Two of these posts stand on the mattress, one each side of a patient's thigh, and carry the hinge of a leg exerciser at hip height. From the post's underside, a Ø16 tube runs toward the knee at 14 mm and the hinge axis lies at 93 mm. The hinge is borne by a plate 6 mm thick and 31 mm wide that reaches down to 45 mm; its inner face lies 4 mm outboard of the tube's axis. A ball of Ø41 turns about the hinge axis. The leg pushes the hinge with 790 N along the tube, the inner side is padded for the thigh, and a Ø20 rubber foot goes underneath. Production is 400 a year.

The ball decides the height. Its lowest point is 72.5 mm up, so the post ends at 71 mm and the plate alone goes on to the hinge.

Below, the post is 32 × 24 mm, which leaves 4 mm of metal either side of the tube's bore. The bore runs through all 32 mm, to give the tube a long grip against tipping. From 44.5 mm up, the outer side is cut back and a neck 16 mm thick remains. The plate lies in this step, so it does not stand out beyond the post's lower part. At the step the neck sees 790 N × 48.5 mm / 2,730 mm³ = 14 MPa.

Four M4 threads, 18 mm apart along the bed and 16 mm in height, hold the plate. They are 11.5 mm deep, and their drill points stop inside the neck. A 4 mm hole from below takes the tube's pin.

It is milled standing from 6061 bar, and a box jig places the holes on all faces.

The part in build123d (millimetres):

```python
"""Hip post. It stands on z = 0, about the hip tube; the eye lies in the step on its outer side, +y"""

import math
from build123d import *

HIP_Z = 103
FOOT_H = 10
TUBE_D = 16
CROSS_PIN_D = 4
EYE_DROP = 48
EYE_SCREW_X = 9
EYE_SCREW_DROPS = (26, 42)
POST_T, POST_W, POST_NECK, POST_H, POST_R = 32, 24, 16, 71, 3  # one each side of the thigh; nothing crosses under the hip
POST_STEP = HIP_Z - FOOT_H - EYE_DROP - 0.5
REACH_Z = 24
PITCH = {2: 0.4, 2.5: 0.45, 3: 0.5, 4: 0.7, 5: 0.8, 6: 1}
LEAD_IN = 0.4
NEAR, FAR = -1, 1
SIDES = (NEAR, FAR)
X, Y, Z = Vector(1, 0, 0), Vector(0, 1, 0), Vector(0, 0, 1)


def tan(degrees):
    return math.tan(math.radians(degrees))


def on(point, normal, x=None):
    """A place on a face: its z points out of the face."""
    return Location(Plane(origin=point, x_dir=x, z_dir=normal))


def spun(*profile):
    """A round solid about z from its (radius, height) outline."""
    return Solid.revolve(Face(Wire.make_polygon([(r, 0, z) for r, z in profile])), 360, Axis.Z)


def hole(*profile):
    add(spun((0, 0), *profile, (0, profile[-1][1])) if profile[-1][0] else spun((0, 0), *profile), mode=Mode.SUBTRACT)


def drill_point(d):
    return d / 2 / tan(59)


def bored(d, depth, lead=0):
    """Flat-bottomed or through, with a lead-in where something is put into it."""
    hole(*([(d / 2 + lead, 0)] if lead else []), (d / 2, -lead), (d / 2, -depth))


def drilled(d, depth, lead=0):
    hole(*([(d / 2 + lead, 0)] if lead else []), (d / 2, -lead), (d / 2, -depth), (0, -depth - drill_point(d)))


def tapped(size, depth):
    """Blind, drilled three pitches past the thread."""
    core, floor = size - PITCH[size], depth + 3 * PITCH[size]
    hole((size / 2, 0), (size / 2, -depth), (core / 2, -depth), (core / 2, -floor), (0, -floor - drill_point(core)))


EYE_SCREWS = [(s * EYE_SCREW_X, -drop) for drop in EYE_SCREW_DROPS for s in SIDES]

face = POST_NECK - POST_W / 2
with BuildPart() as post:
    with BuildSketch():
        RectangleRounded(POST_T, POST_W, POST_R)
    extrude(amount=POST_H)
    with Locations((0, face, POST_STEP)):
        Box(POST_T, POST_W, POST_H, align=(Align.CENTER, Align.MIN, Align.MIN), mode=Mode.SUBTRACT)
    with Locations(*[on((s * POST_T / 2, 0, REACH_Z - FOOT_H), s * X) for s in SIDES]):
        bored(TUBE_D, POST_T / 2, LEAD_IN)
    with Locations(on((0, 0, 0), -Z)):
        drilled(CROSS_PIN_D, 28, 0.3)
    with Locations(*[on((x, face, HIP_Z - FOOT_H + z), Y) for x, z in EYE_SCREWS]):
        tapped(4, 11.5)

result = post.part
```
